Six uprights carry the plate under a robot's arm; this is the front pair, 100 pieces a year.

Datum: the upright's axis, z = 0 on the lower plate. That plate is 8 mm thick. The upper plate's underside is at z 277.5 and it is 12 mm thick. Both have a 9 mm hole on the axis for an M8 screw.

The arm's worst moment at rest is 97 N m. Taken by two pairs of uprights 140 mm apart, it loads each with about 350 N, up or down. When the arm points over one of these four, that one and the one diagonally opposite, 200 mm away, take it alone, with about 480 N each. People also lean on the robot's shell: a plastic bracket for it rests against the upright's outward side, 15 mm from the axis, and is held by one M4 screw at z 194. Dry, indoors.

The load is small: 480 N on 30 x 30 mm is 0.5 MPa. Stiffness, thread depth and a flat for the bracket matter more, so I choose solid 30 mm square 6061 bar. Its side already lies 15 mm from the axis, where the bracket needs it, with no milling.

The bar is sawn 2 mm too long, and both ends are milled square, to 277.5 mm. All six uprights must be alike within 0.1 mm, as one stiff plate is bolted down on them; a saw alone doesn't hold that. Each end has an M8 thread 20 mm deep, two and a half diameters, which suits a thread in aluminium that is pulled as well as pressed. One M4 thread, 10 mm deep, takes the bracket at z 194. A jig sets all three holes. A tube with 3 mm walls would save about 0.4 kg, but would need plugs for the end threads.

CAD program (build123d, mm):

```python
"""Front column."""

from collections import namedtuple
from build123d import *

J1_Z = 478
PITCH = {3: 0.5, 4: 0.7, 5: 0.8, 6: 1, 8: 1.25}
SUNK_HEAD = {8: 17.9}  # ISO 10642
Reducer = namedtuple("Reducer", "unit ratio rated peak od flange pcd screw body depth out length bore shaft face out_pcd out_n out_screw in_d in_pcd grams")
Motor = namedtuple("Motor", "torque od stack length gap bore rim grams")
Frame = namedtuple("Frame", "name flange pcd n screw spigot brake_pcd brake_od brake_torque bearing_d bearing_od bearing_kn shaft_bore mouth flats lead_r")
MOTOR_85 = Motor(1.4, 85, 13, 24, 63, 51, 2.2, (164, 168, 120))
FRAME_118 = Frame("large", 118, 109, 8, 5, 100, 92.5, 85, 2, 50, 65, 6.1, 42, 43, 48, 37.5)
SPIGOT_L = 4
SEAT_T = 6.5
BRAKE_L = 13
STANDOFF = 6


class Drive:
    """A joint cartridge: its three sizes, and the heights that follow from them."""

    def __init__(self, name, gear, motor, frame):
        self.name, self.gear, self.motor, self.frame = name, gear, motor, frame
        self.input = gear.out + 1 - gear.length
        self.stack_top = self.input - 3
        self.stack_foot = self.stack_top - motor.stack
        self.rear = self.stack_foot - (motor.length - motor.stack) / 2 - 2.5
        self.mount = self.rear + SPIGOT_L
        self.brake = self.rear - SEAT_T
        self.shaft_end = self.brake - BRAKE_L - 0.5
        self.board = self.brake - BRAKE_L - STANDOFF
        self.from_rear = motor.od > gear.body  # the way that the stator goes in
        self.stator_bore = motor.od + 0.05
        self.neck = motor.od - 2 * motor.rim + 2
        self.rear_bore = self.stator_bore if self.from_rear else self.neck
        self.pilot = gear.shaft + 5
        self.grip = 12.5 - 1.5 * gear.out_screw  # of a link under its 12 mm screws


LARGE = Drive("large", Reducer(25, 160, 140, 229, 115, 9, 102, 4, 90, 27.5, 21, 55.5, 29, 35, 76, 57, 12, 4, 42, 35.5, (1428, 420, 200)), MOTOR_85, FRAME_118)
BED_Z = 108
BED_T = 8
BED_TOP = BED_Z + BED_T
COLUMN, COLUMN_X, COLUMN_Y = 30, 72, (-200, -60, 295)
J1_SEAT = J1_Z + 2 - LARGE.gear.out
SPINE_T = 12
SPINE_HALF = 100
SPINE_TOP = J1_SEAT + LARGE.mount
SPINE_Z = SPINE_TOP - SPINE_T
SWITCH_PANEL_Z = 237
UP = (Align.CENTER, Align.CENTER, Align.MIN)
Bore = namedtuple("Bore", "at d deep kind through")  # at: on the face, with z out of it; kind: drill, flat, sink, ream, bore or tap


def rod(place, d, start, end):
    """A cylinder along the z of a place."""
    return Solid.make_cylinder(d / 2, abs(end - start), Plane(place * Pos(0, 0, min(start, end))))


def facing(point, way):
    """A place at the point, with its z along the way."""
    return Plane(point, z_dir=way).location


def holes(places, d, deep, kind="drill", through=True):
    return [Bore(place, d, deep, kind, through) for place in places]


def tapped(places, size, deep, through=False):
    return holes(places, size, deep, "tap", through)


def drilled(bores):
    """What a list of holes takes away. Under a blind thread the core hole goes two pitches deeper."""
    cuts = [rod(b.at, b.d, -b.deep - 0.5 * b.through, 0.5) for b in bores]
    cuts += [Solid.make_cone(b.d / 2, SUNK_HEAD[b.d - 1] / 2 + 0.5, rise := (SUNK_HEAD[b.d - 1] - b.d) / 2 + 0.5, Plane(b.at * Pos(0, 0, 0.5 - rise))) for b in bores if b.kind == "sink"]
    return cuts + [rod(b.at, round(b.d - PITCH[b.d], 1), -b.deep - 2 * PITCH[b.d], -b.deep) for b in bores if b.kind == "tap" and not b.through]


def dish_bracket_screws(side):
    return [facing((side * SPINE_HALF, COLUMN_Y[0] + 6, SPINE_Z + SPINE_T / 2), (side, 0, 0)), facing((side * (COLUMN_X + COLUMN / 2), COLUMN_Y[0], 310), (side, 0, 0))]


def column_holes(name):
    sides = {"Front column": [(dish_bracket_screws(1)[1].position.Z, 4)], "Rear column": [(SWITCH_PANEL_Z, 5)]}.get(name, [])
    return tapped([Pos(0, 0, SPINE_Z - BED_TOP), Rot(180, 0, 0)], 8, 20) + [Bore(facing((COLUMN / 2, 0, z - BED_TOP), (1, 0, 0)), size, 10, "tap", False) for z, size in sides]


name = "Front column"

with BuildPart() as column:
    Box(COLUMN, COLUMN, SPINE_Z - BED_TOP, align=UP)
    add(drilled(column_holes(name)), mode=Mode.SUBTRACT)

result = column.part
```
